A slider floats on a 0.01 mm gas film over an aluminium track. To stay stiff it must be pulled down with about 50 N. Two rows of magnets in its underside do the pulling, and this part in the track is what they pull on.

- Seat: a slot along the middle of the track, 18.5 mm wide, 1.2 mm deep and 214 mm long.
- Magnet rows: each 60 mm long and 4 mm wide, centres 5 mm either side of the slot's middle, faces 0.1 mm inside the slider.
- The slider travels 50 mm each way from the track's middle at up to 1.5 m/s.
- The pull must not change along the stroke.
- The slider must never touch the part, even with the gas off.
- Clean room, no coating that can flake. 80 a year.

The part has to be magnetic and still stay bright without plating. Ferritic stainless 430 does both; 304 would hardly attract the magnets. It is a plain strip, laser-cut from 1 mm sheet and bonded into the slot.

In the 1.2 mm slot its top lies 0.2 mm below the track, so with the gas off the slider rests on the track and not on the steel. The magnets then work over 0.2 + 0.1 + 0.01 = 0.31 mm. I estimate 52 N there, to be measured.

The rows span 14 mm, so an 18 mm strip reaches 2 mm past them on each side. Along the stroke the magnets get 80 mm from the middle. The strip is 210 mm long and goes 25 mm further, so they never feel its end.

The model, in FreeCAD:

```python
"""Y preload strip."""

import FreeCAD as App
import Part
from FreeCAD import Vector

Y_MOTOR = {"stroke": 100, "slider": 90}
BUFFER_L = 12
PRELOAD_W = 18
PRELOAD_T = 1


def guide_length(motor):
    return motor["stroke"] + motor["slider"] + 2 * BUFFER_L


motor = Y_MOTOR

length = guide_length(motor) - 4
strip = Part.makeBox(length, PRELOAD_W, PRELOAD_T, Vector(-length / 2, -PRELOAD_W / 2, 0))

result = strip
Part.show(result)
```
